A welding robot's forearm turns about its own length and carries the wrist between two cheeks. Along that axis, from the elbow joint, the driving hub ends at 249 mm (116 across, six M6 on a 102 circle, one 6 mm dowel), a standing ring 122 across ends at 218, and the wrist's cross axis lies at 685; the wrist is 86 mm wide over its faces, with a reducer on one side (flange 85, body 66, eight M4 on a 75 circle) and a 60 x 78 x 10 bearing on the other, held by a retainer with six M3 on an 89 circle. Two 40 mm servo motors sit 96 and 147 mm behind the cross axis with belts on opposite sides. Each motor has a plate of 44 x 74, with two M4 61 apart, that slides 4 mm to tension its belt, and a cover with six M3 closes each side of the fork. Four leads arrive along the axis, and 200 forearms a year must stand 170 N m of bending and 137 of twist.

Weight here loads every joint behind it, so the forearm is A356. Bell, tube and fork make one sand casting on two cores, which leave the leads a way right through.

The tube tapers to 64 mm outside with 6 mm walls. There 170 N m gives 170,000 / 14,500 = 12 MPa.

The bell slides 30 mm over the hub, and starts 1 mm past the standing ring. Its screws bear on an 11 mm flange, in pockets milled from outside, so they can be undone with the forearm's covers closed.

The cheeks stand 90 mm apart, and their outer faces 112. One takes the reducer's flange in a recess; the other has a shoulder for the bearing. Both seats are bored in one set-up, because they carry the same axis. Ledges at 49 mm from the middle plane hold the motors' plates, one on each side for its belt.

The model, in CadQuery:

```python
"""Forearm."""

import math
import cadquery as cq

FOREARM_L = 685  # J3 to the wrist centre
STOCK = 3  # on the machined faces of castings
DRILL_POINT, JIG_POINT = 140, 118  # carbide drills on mill and lathe, twist drills in jigs
ZERO_PIN = (4, 6)  # diameter and depth of the holes that an axis is zeroed by
NECK_ROWS = [(440, 28, 28, 2), (468, 35, 36, 2.2), (495, 42, 47, 3), (545, 48, 52, 4)]  # x, half width, half height, exponent
BELT_PITCH = 3
WRIST_TEETH = 30
J5_BELT = 94
J6_BELT = 128
HUB_D = 116
HUB_END = 249
HUB_CIRCLE = 102
FOREARM_START, BELL_R, BELL_END, TUBE_START, TUBE_END, TUBE_R = 219, 63, 255, 290, 470, (40, 32)
BELL_SEATS = 260  # where the heads of the six hub screws bear
FORK_REAR, FORK_R, FORK_SIDE, FORK_GAP = 545, (50, 60), 56, 45
WRIST_SEAT = 53
MOTOR_LEDGE = 49
WRIST_OD = 85
WRIST_BODY = 66
SLOT_PLAY = 4  # to tension a belt
J5_CENTRES, J6_CENTRES = ((belt - WRIST_TEETH) * BELT_PITCH / 2 for belt in (J5_BELT, J6_BELT))
MOTOR_X = {1: FOREARM_L - J5_CENTRES, -1: FOREARM_L - J6_CENTRES}  # by the side that the shaft points to
PLATE_SIZE, PLATE_SCREWS = (44, 74), [(0, -30.5), (0, 30.5)]
FORK_RINGS = (60, 78, 10)
FORK_SHOULDER = FORK_GAP + 2
COVER_SPOTS = [(x, side * y) for x, y in ((509, 19), (622, 47), (717, 40)) for side in (1, -1)]


def level(z, x=0, up=1):
    """A workplane square to Z, facing up or down."""
    return cq.Workplane(cq.Plane((x, 0, z), (1, 0, 0), (0, 0, up)))


def across(x):
    """A workplane square to X, facing the arm's rear."""
    return cq.Workplane(cq.Plane((x, 0, 0), (0, 1, 0), (-1, 0, 0)))


def spun(profile):
    """The solid that a profile of (radius, height) points sweeps about Z."""
    return cq.Workplane("XZ").polyline(profile).close().revolve(360, (0, 0, 0), (0, 1, 0)).val()


def placed(tool, face, spots=((0, 0),)):
    """Copies of a tool at spots on a workplane."""
    return face.pushPoints(list(spots)).eachpoint(lambda loc: tool.moved(loc), True)


def blind(d, depth, drill, drill_depth, point=DRILL_POINT):
    """A tapped or reamed blind hole, below the drill's wider top."""
    tip = drill / 2 / math.tan(math.radians(point / 2))
    steps = [(d / 2, -depth), (drill / 2, -depth), (drill / 2, -drill_depth)]
    return spun([(0, 0.5), (d / 2, 0.5), *dict.fromkeys(steps), (0, -drill_depth - tip)])


def bore(d, height, lead=0.5):
    """A bore from its floor up, with a lead-in at its mouth."""
    r = d / 2
    return spun([(0, 0), (r, 0), (r, height - lead), (r + lead + 0.5, height + 0.5), (0, height + 0.5)])


def hull(x0, r0, x1, r1, z=0):
    """The outline round two circles on the X axis."""
    s = (r0 - r1) / (x1 - x0)
    a, b = ((x + r * s, r * math.sqrt(1 - s * s)) for x, r in ((x0, r0), (x1, r1)))
    return (
        level(z)
        .moveTo(a[0], -a[1])
        .lineTo(b[0], -b[1])
        .threePointArc((x1 + r1, 0), b)
        .lineTo(*a)
        .threePointArc((x0 - r0, 0), (a[0], -a[1]))
        .close()
        .val()
    )


def section(x, half, height, n, slope):
    """The outline across X at x. n: 2 an ellipse, 3 full, 6 nearly square. Both halves lean in from the middle by slope, the draft."""
    edges = []
    lean = min(slope * height, 0.6 * half)
    for high in (height, -height):
        fine = []
        for k in range(401):
            t = k * math.pi / 400
            rise = abs(math.sin(t)) ** (2 / n) if 0 < k < 400 else 0
            y = (half - lean * rise) * math.copysign(abs(math.cos(t)) ** (2 / n), math.cos(t))
            fine.append(cq.Vector(x, y, high * rise))
        run = [0]
        for a, b in zip(fine, fine[1:]):
            run.append(run[-1] + (b - a).Length)
        points = [fine[0]]
        for k in range(1, 12):
            s = run[-1] * k / 12
            i = max(j for j, length in enumerate(run) if length <= s)
            points.append(fine[i] + (fine[i + 1] - fine[i]) * ((s - run[i]) / (run[i + 1] - run[i])))
        points.append(fine[-1])
        ways = [cq.Vector(0, -lean, way * high).normalized() * (run[-1] / 12) for way in (1, -1)]
        edges.append(cq.Edge.makeSpline(points, tangents=ways, parameters=list(range(13)), scale=False))
    return cq.Wire.assembleEdges(edges)


def even(rows, count=20):
    """Rows at even steps, on curves that pass through the given ones and never overshoot them: a loft through uneven sections bulges."""
    steps = [math.hypot(b[0] - a[0], max(abs(b[1] - a[1]), abs(b[2] - a[2]))) for a, b in zip(rows, rows[1:])]
    rates = [[(v - u) / h for u, v in zip(a, b)] for a, b, h in zip(rows, rows[1:], steps)]
    slopes = [rates[0], *([2 * p * q / (p + q) if p * q > 0 else 0 for p, q in zip(a, b)] for a, b in zip(rates, rates[1:])), rates[-1]]
    out = []
    for i in range(count):
        s, k = i * sum(steps) / (count - 1), 0
        while k < len(steps) - 1 and s > steps[k]:
            s, k = s - steps[k], k + 1
        t, h = s / steps[k], steps[k]
        out.append([
            (1 + 2 * t) * (1 - t) ** 2 * a + t * (1 - t) ** 2 * h * p + t * t * (3 - 2 * t) * b + t * t * (t - 1) * h * q
            for a, b, p, q in zip(rows[k], rows[k + 1], slopes[k], slopes[k + 1])
        ])
    return out


def body(rows, draft=1.5):
    """A smooth solid along X through rows (x, half width, half height, n)."""
    rows = even(rows)
    sections = []
    for k, row in enumerate(rows):
        a, b = rows[max(k - 1, 0)], rows[min(k + 1, len(rows) - 1)]
        steep = min(math.hypot(1, (b[1] - a[1]) / (b[0] - a[0])), 4)
        sections.append(section(*row, math.tan(math.radians(draft)) * steep))
    return cq.Solid.makeLoft(sections)


# the raw casting
tube_profile = (
    cq.Sketch()
    .polygon([
        (FOREARM_START - STOCK, 0), (FOREARM_START - STOCK, BELL_R), (BELL_END, BELL_R),
        (TUBE_START - 4, TUBE_R[0]), (TUBE_END, TUBE_R[1]), (TUBE_END, 0), (FOREARM_START - STOCK, 0),
    ])
    .vertices(cq.selectors.NearestToPointSelector((BELL_END, BELL_R, 0)))
    .fillet(20)
    .reset()
    .vertices(cq.selectors.NearestToPointSelector((TUBE_START - 4, TUBE_R[0], 0)))
    .fillet(30)
    .reset()
)
forearm = cq.Workplane("XY").placeSketch(tube_profile).revolve(360, (0, 0, 0), (1, 0, 0))
forearm = forearm.union(body(NECK_ROWS))
for side in (1, -1):
    inner = hull(FORK_REAR, FORK_R[0] + 2, FOREARM_L, FORK_R[1] + 2)
    outer = hull(FORK_REAR, FORK_R[0], FOREARM_L, FORK_R[1], side * (FORK_SIDE + STOCK))
    forearm = forearm.union(cq.Solid.makeLoft([inner, outer], True))

# its cores
room_profile = (
    cq.Sketch()
    .polygon([
        (190, 0), (190, 75), (FOREARM_START - STOCK, 75), (FOREARM_START - STOCK, HUB_D / 2 - STOCK),
        (HUB_END - STOCK, HUB_D / 2 - STOCK), (HUB_END - STOCK, TUBE_R[0] - 6), (TUBE_START - 6, TUBE_R[0] - 6),
        (TUBE_END, TUBE_R[1] - 6), (520, TUBE_R[1] - 6), (520, 0), (190, 0),
    ])
    .vertices(cq.selectors.NearestToPointSelector((HUB_END - STOCK, TUBE_R[0] - 6, 0)))
    .fillet(3)
    .reset()
)
room = cq.Workplane("XY").placeSketch(room_profile).revolve(360, (0, 0, 0), (1, 0, 0))
room = room.union(
    level(-39)
    .polyline([(512, -28), (535, -42), (596, -42), (614, -24), (614, 24), (596, 42), (535, 42), (512, 28)])
    .close()
    .extrude(78)
    .edges("|Z")
    .fillet(8)
)
room = room.union(
    level(-80, MOTOR_X[-1] - 23)
    .rect(MOTOR_X[1] - MOTOR_X[-1] + 48, 48, centered=(False, True))
    .extrude(160)
    .edges("|Z")
    .fillet(4)
)
room = room.union(
    level(-80, MOTOR_X[-1] - 32).rect(32, 23, centered=(False, True)).extrude(160).edges("|Z").fillet(3)
)  # for the motor's leads
gap = (
    level(-FORK_GAP)
    .polyline([(770, -80), (770, 80), (590, 80), (596, 62), (618, 34), (626, 15), (626, -15), (618, -34), (596, -62), (590, -80)])
    .close()
    .extrude(2 * FORK_GAP)
    .edges("|Z")
    .fillet(4)
)
forearm = forearm.cut(room).cut(gap)

# fork faces, motor ledges and pockets for the hub screws
for side in (1, -1):
    forearm = forearm.cut(level(side * FORK_SIDE, 615, side).rect(290, 150).extrude(20))
    forearm = forearm.cut(
        level(side * MOTOR_LEDGE, MOTOR_X[side], side)
        .rect(PLATE_SIZE[0] + SLOT_PLAY + 2, PLATE_SIZE[1] + 2)
        .extrude(20)
        .edges("|Z")
        .fillet(4.75)
    )
    for y, width, floor in ((0, 20, HUB_CIRCLE / 2 - 5.5), (51, 34, HUB_CIRCLE / 4 - 5.5), (-51, 34, HUB_CIRCLE / 4 - 5.5)):
        forearm = forearm.cut(
            level(side * floor, BELL_SEATS + 23, side)
            .center(0, y)
            .rect(46, width)
            .extrude(50)
            .edges("|Z")
            .fillet(4.75)
        )

# machined seats
forearm = (
    forearm
    .cut(across(FOREARM_START).circle(70).extrude(6))
    .cut(placed(bore(HUB_D, HUB_END - FOREARM_START), across(HUB_END)))
    .cut(level(WRIST_SEAT, FOREARM_L).circle((WRIST_OD + 1) / 2).extrude(FORK_SIDE - WRIST_SEAT))
    .cut(placed(bore(WRIST_BODY, WRIST_SEAT - FORK_GAP + 1), level(FORK_GAP - 1, FOREARM_L)))
    .cut(placed(bore(FORK_RINGS[1], FORK_SIDE - FORK_SHOULDER), level(-FORK_SHOULDER, FOREARM_L, -1)))
    .cut(level(1 - FORK_GAP, FOREARM_L, -1).circle((FORK_RINGS[1] - 3) / 2).extrude(FORK_SHOULDER - FORK_GAP + 1))
)

# threads
m3_tap = blind(3, 7, 2.5, 8.5)
retainer_spots = [
    (89 / 2 * math.cos(math.radians(a)), 89 / 2 * math.sin(math.radians(a))) for a in range(30, 390, 60)
]
forearm = forearm.cut(
    level(WRIST_SEAT, FOREARM_L).polarArray(75 / 2, 22.5, 360, 8).circle(2).extrude(-(WRIST_SEAT - FORK_GAP + 0.5))
)
forearm = forearm.cut(placed(m3_tap, level(-FORK_SIDE, FOREARM_L, -1), retainer_spots))
for side in (1, -1):
    forearm = forearm.cut(
        level(side * MOTOR_LEDGE, MOTOR_X[side], side).pushPoints(PLATE_SCREWS).circle(2).extrude(-10.5)
    )
    forearm = forearm.cut(placed(m3_tap, level(side * FORK_SIDE, up=side), COVER_SPOTS))

# hub screws and dowel
forearm = forearm.cut(
    across(HUB_END).polarArray(HUB_CIRCLE / 2, 30, 360, 6).circle(6.6 / 2).extrude(-(BELL_SEATS - HUB_END + 0.5))
)
forearm = forearm.cut(placed(blind(6, 7, 5.8, 8.5), across(HUB_END), [(-HUB_CIRCLE / 2, 0)]))

# radial holes beside J4 and J5: a gauge's two pins enter them when the axis stands at its zero
zero_hole = blind(*ZERO_PIN, ZERO_PIN[0] - 0.2, ZERO_PIN[1], JIG_POINT)
c, s = math.cos(math.radians(80)), math.sin(math.radians(80))
j4_zero = cq.Plane((HUB_END + 4.5, BELL_R, 0), (0, 0, 1), (0, 1, 0))
j5_zero = cq.Plane(
    (FOREARM_L + (FORK_R[1] + 0.5) * c, (FORK_R[1] + 0.5) * s, (FORK_GAP + FORK_SIDE) / 2), (-s, c, 0), (c, s, 0)
)
for plane in (j4_zero, j5_zero):
    forearm = forearm.cut(placed(zero_hole, cq.Workplane(plane)))

result = forearm
```
